Design the mount that holds a gearmotor, and through it an overhung wheel, on a robot's bottom deck. The yearly need is 900.

The datum is the gearmotor's front face, on its shaft axis. The axis is horizontal, 29 above the deck. The face has a pilot 14 in diameter and 2.5 long, and four M3 threads, 8 deep, on a 24 square. The housing is 31 across. The deck, 2 thick, has four 4.5 holes: two rows, 13 and 41 behind the face, 34 apart across. Screws come from underneath, and the motor will partly cover their upper ends.

The wheel pushes up with 120 N at 42.5 in front of the face, and its drive torque reaches 1.7 N m. A hub turns from 6 in front of the face onward, so nothing may reach that far, screw heads included. Use is indoors and dry.

The wheel's push bends the foot most at the front screw row: 120 × (42.5 + 13) = 6,660 N mm. A 50 mm wide foot loses two 5.4 mm holes there. In 3 mm sheet the stress is 6,660 / (39.2 × 3² / 6) = 113 MPa, half of what S235 bears. In 2 mm it would be 255 MPa and yield.

So it is a plain angle of 3 mm steel with one bend, 3 mm inside radius. All holes are laser cut in the flat. The upright stands in front of the gearmotor's face, and a 14.3 mm hole centres the pilot. Four 3.4 mm holes take the M3 screws.

Since the motor leaves little room above the foot, the deck screws run into clinch nuts pressed into it. The foot is 52 long and reaches past the rear row. Corners are rounded by 3 mm. The powder coat is masked at the pilot and nut holes, which need their true size.

The model, in CadQuery:

```python
"""Motor bracket. An L; the gearhead seats on z = 0, its axis is z."""

import cadquery as cq

DECK_T = 2
CLEARANCE = 19
M3_CLEAR = 3.4
CLINCH_HOLE = 5.4
FLOOR_Z = CLEARANCE + DECK_T
BRACKET_W, BRACKET_T, BRACKET_BEND_R, BRACKET_FOOT, BRACKET_TOP, BRACKET_CORNER = 50, 3, 3, 52, 17, 3
BRACKET_SCREW_R, BRACKET_SCREW_PITCH = (56, 84), 34
MOTOR_FACE = 97
GEAR_EARS = 24
PILOT_D = 14
PILOT_PLAY = 0.3
WHEEL_D = 100
AXLE_Z = WHEEL_D / 2
BRACKET_RISE = AXLE_Z - FLOOR_Z


def row(count, pitch):
    return [(k - (count - 1) / 2) * pitch for k in range(count)]


bracket = (
    cq.Workplane("YZ")
    .moveTo(BRACKET_TOP, 0)
    .lineTo(BRACKET_TOP, BRACKET_T)
    .lineTo(BRACKET_T + BRACKET_BEND_R - BRACKET_RISE, BRACKET_T)
    .tangentArcPoint((-BRACKET_RISE, -BRACKET_BEND_R), relative=False)
    .lineTo(-BRACKET_RISE, BRACKET_T - BRACKET_FOOT)
    .lineTo(BRACKET_T - BRACKET_RISE, BRACKET_T - BRACKET_FOOT)
    .lineTo(BRACKET_T - BRACKET_RISE, -BRACKET_BEND_R)
    .tangentArcPoint((BRACKET_T + BRACKET_BEND_R - BRACKET_RISE, 0), relative=False)
    .close()
    .extrude(BRACKET_W / 2, both=True)
    .edges("(|Z and >Y) or (|Y and <Z)")
    .fillet(BRACKET_CORNER)
)

bracket = (
    bracket.copyWorkplane(cq.Workplane("XY"))
    .circle((PILOT_D + PILOT_PLAY) / 2)
    .rarray(GEAR_EARS, GEAR_EARS, 2, 2)
    .circle(M3_CLEAR / 2)
    .cutBlind(BRACKET_T)
)

bracket = (
    bracket.copyWorkplane(cq.Workplane("XZ", origin=(0, -BRACKET_RISE, 0)))
    .pushPoints([(x, r - MOTOR_FACE) for r in BRACKET_SCREW_R for x in row(2, BRACKET_SCREW_PITCH)])
    .circle(CLINCH_HOLE / 2)
    .cutBlind(-BRACKET_T)
)

result = bracket
```
